- Closes the rear end of a servo motor over its encoder. A fitter removes it to change the encoder.
- Datum: the motor axis and the end face of the barrel that it closes.
- Barrel: 104 mm across, with a bore of 98 H8, 7 mm deep. Four M4 tapped holes stand in screw ribs at x ±31, y ±44 mm, each rib rounded at 5 mm about its hole.
- Inside, the encoder's plug ends 1.5 mm short of the end face, within 22 mm of the axis.
- Behind the end face there is room for 8 mm, screw heads included.
- IP65 against chips and coolant mist. No load beyond handling and knocks.
- Must come off by hand tools after years in place.
- Yearly need: 5,000.

A tight seal and easy removal pull against each other here. A flat gasket would need an even squeeze from only four screws, so I seal on the bore instead. A 97.94 mm spigot, 6 mm long, carries a 1.5 mm O-ring in a groove of 95.6 mm, which squeezes it by a fifth whatever the screw torque.

That ring also grips. Two notches under the rim, 10 mm wide and 1.2 mm deep, take a blade. They start 49.3 mm from the axis, outside the ring, so prying can't scratch the sealing bore.

The plate is 3 mm thick and flat inside, which keeps the 1.5 mm to the plug. With 4 mm screw heads it stands 7 mm behind the joint. The outline follows barrel and screw ribs. Die casting in A380 gives that shape and the hollow spigot directly, and only the spigot, its groove and the seating face are turned.

CAD program (build123d, mm):

```python
"""Encoder cover."""

import math
from build123d import *

STOCK = 0.5
LEAD = 0.5  # lead-in chamfer of seats and spigots
CLEAR = {3: 3.4, 4: 4.5, 5: 5.5}  # ISO 273 clearance holes
FLANGE = 140
BARREL_D = 104
EAR_X, EAR_Y, EAR_R = 31, 44, 5
COVER_T = 3
COVER_SEAT_D = 98
COVER_SPIGOT_L = 6
COVER_SPIGOT_BORE = 90
COVER_SPIGOT_D = COVER_SEAT_D - 0.06
COVER_GROOVE_D = 95.6
COVER_GROOVE_W = 2
COVER_GROOVE_FROM = 2
PRY_W, PRY_H, PRY_R, PRY_CORNER = 10, 1.2, 49.3, 3.5  # two notches under the rim take a blade, outside the O-ring


def corners(x, y):
    return [(x, y), (-x, y), (-x, -y), (x, -y)]


def lean(height, angle):
    return height * math.tan(math.radians(angle))


COVER_HOLES = corners(EAR_X, EAR_Y)


def outline(points, plane=Plane.XY):
    """A closed polygon; a third number rounds that corner."""
    with BuildSketch() as sketch:
        with BuildLine():
            Polyline(*[p[:2] for p in points], close=True)
        make_face()
        for x, y, radius in (p for p in points if len(p) == 3):
            fillet(sketch.vertices().sort_by_distance((x, y, 0))[0], radius)
    face = sketch.face()
    return plane * (face if face.normal_at().Z > 0 else -face)


def half_section(*points):
    """(radius, z) corners of a round piece, to be revolved about z."""
    return outline(points, Plane.XZ)


def drafted_down(face, top, depth, draft):
    """A prism that hangs from z = top and narrows by its draft."""
    with BuildPart() as prism:
        extrude(face, amount=depth, taper=draft)
    return prism.part.mirror(Plane.XY.offset(top / 2))


def rounded(length, width, radius):
    with BuildSketch() as sketch:
        RectangleRounded(length, width, radius)
    return sketch.face()


def barrel(top, depth, draft):
    """The round barrel with its four screw ribs, from z = top down to its small end."""
    grown = lean(depth, draft)
    with BuildPart() as part:
        add(drafted_down(rounded(2 * (EAR_X + EAR_R + grown), 2 * (EAR_Y + EAR_R + grown), EAR_R + grown), top, depth, draft))
        with Locations((0, 0, top)):
            Cone(BARREL_D / 2, BARREL_D / 2 + grown, depth, align=(Align.CENTER, Align.CENTER, Align.MAX))
    return part.part


def encoder_cover_casting():
    spigot, tip = COVER_SEAT_D / 2 + STOCK, COVER_SPIGOT_L + STOCK
    with BuildPart() as casting:
        add(barrel(STOCK, COVER_T + STOCK, 2))
        revolve(half_section((0, STOCK), (spigot + 0.2, STOCK), (spigot, tip), (0, tip)), Axis.Z)
        revolve(half_section((0, 0), (COVER_SPIGOT_BORE / 2 - 0.5, 0, 1.5), (COVER_SPIGOT_BORE / 2, tip), (0, tip)), Axis.Z, mode=Mode.SUBTRACT)
    return casting.part


r, floor, start, end, inner = COVER_SPIGOT_D / 2, COVER_GROOVE_D / 2, COVER_GROOVE_FROM, COVER_GROOVE_FROM + COVER_GROOVE_W, COVER_SPIGOT_BORE / 2 - 1
with BuildPart() as cover:
    add(encoder_cover_casting())
    revolve(half_section((FLANGE, 0), (r, 0), (r, start), (floor, start), (floor, end), (r, end), (r, COVER_SPIGOT_L - LEAD), (r - LEAD, COVER_SPIGOT_L),
                         (inner, COVER_SPIGOT_L), (inner, COVER_SPIGOT_L + 1), (FLANGE, COVER_SPIGOT_L + 1)), Axis.Z, mode=Mode.SUBTRACT)
    with Locations(*COVER_HOLES):
        Hole(CLEAR[4] / 2)
    with BuildSketch():  # the pry notches
        with PolarLocations(PRY_R, 2):
            RectangleRounded(PRY_W, PRY_W, PRY_CORNER, align=(Align.MIN, Align.CENTER))
    extrude(amount=-PRY_H, mode=Mode.SUBTRACT)

result = cover.part
```
